One block closes each end of a steering jack and stands it on its seat. I want the same piece at both ends. Datum is the screw's axis, on the block's inner face.

A tube of 70 mm outside diameter butts in from the inner side and must be held square; rubber bellows, 94 mm across, surround it. The 12 mm screw journal runs in a bearing of 32 mm outside diameter: 16 mm wide at the thrust end, 10 mm at the motor end. The motor has a 32 mm spigot, 5.5 mm long, and four M5 screws on an 84 mm circle. The thrust end gets a cap with four M5 screws on 52 mm.

The seat lies 64 mm below the axis and is 84 mm wide, with M8 screws from below, 56 mm apart. Tie rods pass overhead, so stay under 60 mm. Thrust is 6 kN either way, with 2.6 kN of lift at the foot. Twenty a year.

Two different ends would mean two jigs, so one block carries both hole patterns. It is milled from 30 mm plate of 6061-T6, 80 mm wide and 115 mm high.

From inside, a socket of 70.2 mm, 8 mm deep, centres the tube. From outside, a 32 H7 seat 16 mm deep takes the wide bearing flush, or the narrow one with the motor's spigot behind it. Between them 6 mm remain as a shoulder. Under 6 kN it shears at 6000 / (π x 32 x 6) = 10 MPa.

Four long M6 studs draw both blocks onto the tube. Their holes lie at least 52 mm from the axis, so the studs pass outside the bellows.

The foot has two M8 threads 16 mm deep, twice the diameter because the metal is aluminium. They are drilled in a jig so that both feet line up. The top ends at 51 mm, with 7 mm chamfers.

The model, in FreeCAD:

```python
"""Jack end."""

from math import cos, radians, sin
import FreeCAD as App
import Part
from FreeCAD import Vector

TUBE = 30
LOWER_RAIL_Z = 295
SPINE_FLOOR = LOWER_RAIL_Z + TUBE / 2
JACK_Z = 386
JACK_END_T = 30
JACK_END_W = 80
JACK_END_TOP = 51
JACK_SOCKET = 8
JACK_STUDS = [(-29, 44), (29, 44), (-18, -51), (18, -51)]
JACK_SEAT_T, JACK_FOOT_PITCH, JACK_PCD, JACK_CAP_PCD = 12, 56, 84, 52
JACK_RISE = JACK_Z - SPINE_FLOOR - JACK_SEAT_T
CASING_D = 70
MIDDLE = [(0, 0)]


def slab(points, z0, z1):
    outline = Part.makePolygon([Vector(x, y, z0) for x, y in points + points[:1]])
    return Part.Face(outline).extrude(Vector(0, 0, z1 - z0))


def holes(part, d, z0, z1, points=MIDDLE, plane=App.Placement()):
    tools = []
    for x, y in points:
        tool = Part.makeCylinder(d / 2, z1 - z0)
        tool.Placement = plane * App.Placement(Vector(x, y, z0), App.Rotation())
        tools.append(tool)
    return part.cut(tools)


def blind_taps(part, d, pitch, depth, plane, points=MIDDLE):
    """Threads down from the plane, each with its tap drill three pitches deeper."""
    part = holes(part, d, -depth, 0, points, plane)
    return holes(part, round(d - pitch, 1), -depth - 3 * pitch, 0, points, plane)


def circle(pcd, count, start=0):
    return [(pcd / 2 * cos(radians(start + 360 * k / count)), pcd / 2 * sin(radians(start + 360 * k / count))) for k in range(count)]


def pair(x, y=0):
    return [(-x, y), (x, y)]


JACK_HOLES = circle(JACK_PCD, 4, 45)
JACK_CAP_HOLES = circle(JACK_CAP_PCD, 4)


def make_jack_end():
    w, top = JACK_END_W / 2, JACK_END_TOP
    face = App.Placement(Vector(0, 0, JACK_END_T), App.Rotation())
    foot = App.Placement(Vector(0, -JACK_RISE, 0), App.Rotation(Vector(1, 0, 0), 90))
    end = slab([(-w, -JACK_RISE), (w, -JACK_RISE), (w, top - 7), (w - 7, top), (7 - w, top), (-w, top - 7)], 0, JACK_END_T)
    end = holes(end, CASING_D + 0.2, 0, JACK_SOCKET)
    end = holes(end, 25, 0, JACK_END_T)
    end = holes(end, 32, JACK_END_T - 16, JACK_END_T)  # H7, for a 3201 or a 6201
    end = blind_taps(end, 5, 0.8, 12, face, JACK_HOLES + JACK_CAP_HOLES)
    end = blind_taps(end, 8, 1.25, 16, foot, pair(JACK_FOOT_PITCH / 2, JACK_END_T / 2))
    end = holes(end, 6.6, 0, JACK_END_T, JACK_STUDS)
    return end


result = make_jack_end()
Part.show(result)
```
